A hand shower rests level beside a bath mixer's spout, held by its hose nut in this holder at the end of a side arm. Distances are from the arm's end face, along its axis.
- Arm: 32 mm across, with two M4 threads, 8.5 mm deep, level and 10 mm either side of the axis.
- Soft liner: 25 mm across and 20 mm long, with a 27.5 mm funnel 3 mm long at the front; its axis is level, square to the arm, at 20 mm. Lips 17.7 mm wide point away from the arm. A barb 0.7 mm high on the arm side needs an edge to catch, 5.3 to 5.8 mm behind the middle.
- The 14 mm hose must leave sideways, away from the arm.
- 50 N down, 236 mm ahead of the arm's axis.
- Fixings hidden; bright chrome look. 5,000 a year.

The load twists the holder about the arm's axis with 50 N x 236 mm = 11.8 N·m. Both M4 threads are used, 20 mm apart, so each screw takes 590 N in shear, about 67 MPa.

The holder is turned from 32 mm CW617N brass, to run on from the arm, and is 30 mm long. A 25 mm cross bore takes the liner and opens to 28 mm at the front for its funnel. An 18 mm slot in the outer end lets the hose out and keeps the liner's lips from turning. Being narrower than the bore, it also leaves two hooked prongs that hold the liner in.

The countersunk screws go in through the slot, with their heads 5 mm from the arm's face. The heads reach 14.5 mm either side of the middle, but the liner in the brief ends 10 mm behind it and its funnel 13 mm ahead, so alone it would leave half of the rear head and 1.5 mm of the front one in sight. The liner's designer is therefore asked for a tongue 10 mm wide on its arm side, reaching 15 mm from the middle at both ends, flush with the liner's outside and no thicker than the wall it runs on from. It covers the 9 mm heads, and its corners, 15.8 mm from the arm's axis, stay within the holder's 16 mm radius. The bore and its mouth run right through the holder, so the tongue slides in with the liner from the front. The liner does not have it yet: until it does, the screws show and the need for hidden fixings is missed, so the holder is not to be made before then. The screws' 9.4 mm pockets open into the bore, and the edge of the rear one catches the barb, so no extra cut is needed. Tumbling and chrome finish it.

The part in OpenSCAD (millimetres):

```openscad
// Cradle. z = 0 bears on the arm; two countersunk screws, reached through the fork's slot, draw it tight.

$fn = 96;
eps = 0.01;

ARM_D = 32;
SCREWS = [[-10, 0], [10, 0]];
SCREW_HEAD_D = 8.96;
SCREW_TOP = 5;
CRADLE_L = 30;
CRADLE_SEAT = 20;
CRADLE_SLOT = 18;
SCREW_HOLE = 4.3;
SCREW_POCKET_D = 9.4;
CRADLE_MOUTH_D = 28;
LINER_D = 25;
LINER_L = 20;

CRADLE = [[ARM_D - 0.6, 0], [ARM_D, -0.3], [ARM_D, 0.4 - CRADLE_L], [ARM_D - 0.8, -CRADLE_L]];

sink = (SCREW_HEAD_D - SCREW_HOLE) / 2;

// A round solid about z from a closed row of [diameter, z].
module turned(profile) {
    rotate_extrude()
        polygon([for (p = profile) [p[0] / 2, p[1]]]);
}

// The bore runs on past both ends of the liner, for its tongue over the screw heads
module liner() {
    translate([-ARM_D, 0, -CRADLE_SEAT])
        rotate([0, 90, 0])
            cylinder(d = LINER_D, h = ARM_D + LINER_L / 2 + eps);
}

module mouth() {
    translate([LINER_L / 2, 0, -CRADLE_SEAT])
        rotate([0, 90, 0])
            cylinder(d = CRADLE_MOUTH_D, h = ARM_D - LINER_L / 2);
}

module slot() {
    translate([-(ARM_D + 2) / 2, -CRADLE_SLOT / 2, -CRADLE_SEAT - ARM_D])
        cube([ARM_D + 2, CRADLE_SLOT, ARM_D]);
}

module screw() {
    turned([
        [0, eps], [SCREW_HOLE, eps], [SCREW_HOLE, sink - SCREW_TOP],
        [SCREW_HEAD_D, -SCREW_TOP], [SCREW_POCKET_D, -SCREW_TOP],
        [SCREW_POCKET_D, -CRADLE_SEAT], [0, -CRADLE_SEAT]
    ]);
}

difference() {
    turned(concat([[0, 0]], CRADLE, [[0, -CRADLE_L]]));
    liner();
    mouth();
    slot();
    for (p = SCREWS)
        translate(p) screw();
}
```
